Eleven loose wires leave a motor's terminal box, and water must not follow them in. Design the piece that fills the exit, 5,000 a year.

The exit is an 18 mm hole in the box's 2.5 mm roof; its draft opens it to 18.6 mm at the underside. Below the roof there is room 23 mm across and 12 mm deep. Above it, a soft sleeve of 15.8 mm bore gathers the wires and must hold on to this piece.

The wires: six of 3 mm, one of 3.6 mm and four of 1.5 mm. They are threaded through before their plugs go on. A pull on the harness must not reach the soldered joints inside.

IP65, a hot box near 100 °C, some oil about. It should go in by hand, from above.

Sealing round a bundle fails in the gaps between wires, so each wire gets its own hole. They are 2.7, 3.3 and 1.3 mm, that is 0.2 to 0.3 mm tight, and 9 mm long. One wire sits in the middle and the rest round it, with over 1 mm of rubber between holes. I mould it in NBR, which stands oil and stretches enough to strip off the tool; 100 °C is near its limit.

A 25 mm flange lies on the roof and a 22 mm barb snaps in below. The groove between them is 2.2 mm for a 2.5 mm wall, so flange and barb stay squeezed on the roof. Its core is 18.6 mm: squeezed toward the top of the hole, where that is 18 mm, and just filling it at the underside.

Below the barb a solid tail, 19 mm across and 6 long, takes an ear clamp, which presses the rubber on all eleven wires. Closed, the clamp is larger than the hole, so a pull stops at the roof.

Above, a hollow 16.4 mm neck stretches the sleeve by 0.6 mm. That alone would let it slip off, so a cable tie goes round sleeve and neck.

CAD program (CadQuery, mm):

```python
"""Power cable bush. Its neck is hollow; tail and barb are solid, with a tight hole for each wire, and the clamp round the tail grips them all."""

import math
import cadquery as cq

EDGE = 0.5  # lead-in chamfer
BUSH_SQUEEZE, BUSH_BARB = 0.3, (2, 2.5)
BOX_WALL = 2.5
BUSH_HOLE = 18
POWER_BUSH = (25, 16.4, 15)
POWER_BUSH_BORE, WIRE_SEAL_L = 13.6, 9
POWER_BUSH_TAIL = (19, 6)
POWER_HOLE, POWER_R, POWER_ANGLES = 2.7, 4, (161, 289, 347, 103, 45)  # in the bush, round one in the middle
EARTH_HOLE, EARTH_R, EARTH_ANGLE = 3.3, 4.4, 225
SIGNAL_HOLE, SIGNAL_R, SIGNAL_ANGLES = 1.3, 6, (132, 74, 16, 318)


def polar(radius, angle):
    return radius * math.cos(math.radians(angle)), radius * math.sin(math.radians(angle))


def lean(height, angle):
    return height * math.tan(math.radians(angle))


def bush_outside(hole, wall, tail, flange, neck, height):
    """Corners of a rubber cable bush as moulded, from the end of its tail up; z = 0 is the underside of its flange."""
    rim, grip, under, (barb, lead) = height / 5, hole / 2 + BUSH_SQUEEZE, BUSH_SQUEEZE - wall, BUSH_BARB
    return [(tail[0] / 2, under - lead - tail[1]), (tail[0] / 2, under - lead), (hole / 2 + barb, under - EDGE), (hole / 2 + barb, under),
            (grip, under), (grip, 0), (flange / 2, 0), (flange / 2, rim), (neck / 2 + 1.6, rim), (neck / 2 + 1.2, 1.6 * rim),
            (neck / 2 + 0.5, 1.7 * rim), (neck / 2, height)]


POWER_BUSH_OUTSIDE = bush_outside(BUSH_HOLE, BOX_WALL, POWER_BUSH_TAIL, *POWER_BUSH)
POWER_BUSH_FOOT = POWER_BUSH_OUTSIDE[0][1]
POWER_PLACES = [(0, 0), *(polar(POWER_R, angle) for angle in POWER_ANGLES)]
EARTH_PLACE = polar(EARTH_R, EARTH_ANGLE)
SIGNAL_PLACES = [polar(SIGNAL_R, angle) for angle in SIGNAL_ANGLES]

r, height, web = POWER_BUSH_BORE / 2, POWER_BUSH[2], POWER_BUSH_FOOT + WIRE_SEAL_L
rim = height / 5
part = (
    cq.Workplane("XZ")
    .polyline([(0, POWER_BUSH_FOOT), *POWER_BUSH_OUTSIDE, (r + lean(height - web, 1), height), (r, web), (0, web)])
    .close()
    .revolve(360, (0, 0), (0, 1))
)
# round the top of the flange and the mouth of the neck
part = part.edges(cq.selectors.RadiusNthSelector(-1)).edges(">Z").fillet(rim / 2)
part = part.edges(">Z").edges(cq.selectors.RadiusNthSelector(-1)).fillet(EDGE)

for places, diameter in ((POWER_PLACES, POWER_HOLE), ([EARTH_PLACE], EARTH_HOLE), (SIGNAL_PLACES, SIGNAL_HOLE)):
    wires = cq.Workplane("XY", origin=(0, 0, POWER_BUSH_FOOT)).pushPoints(places).circle(diameter / 2).extrude(WIRE_SEAL_L)
    part = part.cut(wires)

result = part
```
